- What it is: one of the two side plates of a lifting arm. Two such arms tilt a melting furnace; a cylinder pushes each arm up near its middle, and its end pulls a link.
- Datum: the pivot pin, with the arm at rest. The rod pin is 327 behind and 30 below it, the link pin 590 behind and level with it.
- All pins are 25 in diameter and made for an arm 56 wide. A 6 mm dowel 19 below each axis stops the pin from turning.
- Between the plates turn bushes 35 long, with 0.5 of play a side.
- Three cross plates join the pair, with their tops 40 above the pivot's axis.
- At rest the cylinder's barrel, 60 in diameter, ends 43 from the rod pin's axis. It points down and rearward, 65° below level.
- Load: 3.3 kN from the link, at most square to the 265 between link pin and rod pin.
- The arm swings through 104°. 240 plates a year.

An arm 56 wide with 36 between its plates leaves 10 mm for each. I cut them from S355 by laser; the pin and dowel holes are drilled and reamed in line once the arm is welded.

The top edge is straight, 40 mm above the pivot's axis and flush with the cross plates. Round pivot and link pin the radius is 40. Round the rod pin it is only 28, because the barrel's end lies close below when the arm is down. That leaves about 4 mm; a radius of 40 would run into the barrel.

Bending is greatest at the rod pin: 3.3 kN x 0.265 m = 0.87 kN·m, or 0.44 for each plate. The plate is 98 mm deep there. Less the pin hole and the dowel hole, which lie in the same section, the stress comes to about 58 MPa, a sixth of the yield.

All three dowel holes are in every plate, though each dowel enters only the plate under its pin's head. One shape so makes both sides of both arms.

The model, in build123d:

```python
"""Arm cheek. Its pin holes are reamed in line through the welded arm.

Drawn where it stands in the furnace, with the arm at rest: x = 0 in the middle of the plate's thickness,
y rearward from the furnace's front, z up from the floor. The pivot pin's axis is at y = -120, z = 812.
"""

from math import acos, asin, atan2, cos, degrees, dist, radians, sin, tan
from build123d import *

ARM_PIVOT, ARM_ROD_PIN, ARM_END = (-120, 812), (207, 782), (470, 812)
ARM_T = 10
ARM_R = 40
ARM_BELLY_R = 28
PIN_D = 25
KEEPER = (6, 16)
KEEPER_R = 19
PX = (1, 0, 0)
PY = (0, 1, 0)
UP = (0, 0, 1)
SIDES = (-1, 1)
CUT = Mode.SUBTRACT


def polar(centre, radius, angle):
    return centre[0] + radius * cos(radians(angle)), centre[1] + radius * sin(radians(angle))


def heading(a, b):
    return degrees(atan2(b[1] - a[1], b[0] - a[0]))


def seat(point, way=UP, x_way=None):
    """A place on a face, with z pointing out of it."""
    return Location(Plane(point, x_way or ((0, way[0], 0) if way[0] else (-way[1] if abs(way[1]) == 1 else 1, 0, 0)), way))


def raised(seats, height):
    return [s * Pos(0, 0, height) for s in seats]


def within(outer, inner):
    return [a * b for a in outer for b in inner]


def rounded(corners):
    """A face through corners (u, v), or (u, v, radius) where the corner is round."""
    points, stops, edges = [Vector(c[0], c[1]) for c in corners], [], []
    for k, (corner, p) in enumerate(zip(corners, points)):
        if len(corner) < 3 or not corner[2]:
            stops.append([p])
            continue
        back, on = (points[k - 1] - p).normalized(), (points[(k + 1) % len(points)] - p).normalized()
        half = acos(back.dot(on)) / 2
        leg = corner[2] / tan(half)
        stops.append([p + back * leg, p + (back + on).normalized() * corner[2] * (1 / sin(half) - 1), p + on * leg])
    for this, following in zip(stops, stops[1:] + stops[:1]):
        if len(this) == 3:
            edges.append(Edge.make_three_point_arc(*this))
        if (following[0] - this[-1]).length > 1e-6:
            edges.append(Edge.make_line(this[-1], following[0]))
    return Face(Wire(edges))


def boss(centre, radius, start, end):
    """Two round corners that together give the arc between two angles."""
    quarter = (end - start) / 4
    return [(*polar(centre, radius / cos(radians(quarter)), start + k * quarter), radius) for k in (1, 3)]


def prism(corners, axis, start, end, mode=Mode.ADD):
    """Extrudes an outline along an axis; u and v are y and z along X, x and z along Y, x and y along Z."""
    plane, way = {"X": (Plane.YZ.offset(start), PX), "Y": (Plane.XZ.offset(-start), PY), "Z": (Plane.XY.offset(start), UP)}[axis]
    extrude(plane * rounded(corners), end - start, dir=way, mode=mode)


def rounds(seats, diameter, start, end, mode=Mode.ADD):
    """Cylinders along z of each place."""
    with Locations(*raised(seats, (start + end) / 2)):
        Cylinder(diameter / 2, abs(end - start), mode=mode)


def drill(seats, diameter, depth, above=0):
    rounds(seats, diameter, above, -depth, CUT)


CLEAR = {3: 3.4, 4: 4.5, 5: 5.5, 6: 6.6, 8: 9, 10: 11, 12: 13.5, 16: 17.5}


def across(points, x=0):
    return [seat((x, *p), PX) for p in points]


ARM_PINS = [ARM_PIVOT, ARM_ROD_PIN, ARM_END]
KEEPER_SEAT = [Pos(0, -KEEPER_R, 0)]  # a dowel under each pin's head keeps the pin from turning

front, rear = (heading(a, b) + 270 - s * degrees(asin((ARM_R - ARM_BELLY_R) / dist(a, b))) for s, a, b in zip(SIDES, ARM_PINS, ARM_PINS[1:]))
with BuildPart() as part:
    prism([*boss(ARM_PIVOT, ARM_R, 90, front), *boss(ARM_ROD_PIN, ARM_BELLY_R, front, rear), *boss(ARM_END, ARM_R, rear, 450)], "X", -ARM_T / 2, ARM_T / 2)
    drill(across(ARM_PINS, ARM_T / 2), PIN_D, ARM_T)
    drill(within(across(ARM_PINS, ARM_T / 2), KEEPER_SEAT), CLEAR[KEEPER[0]], ARM_T)

result = part.part
```
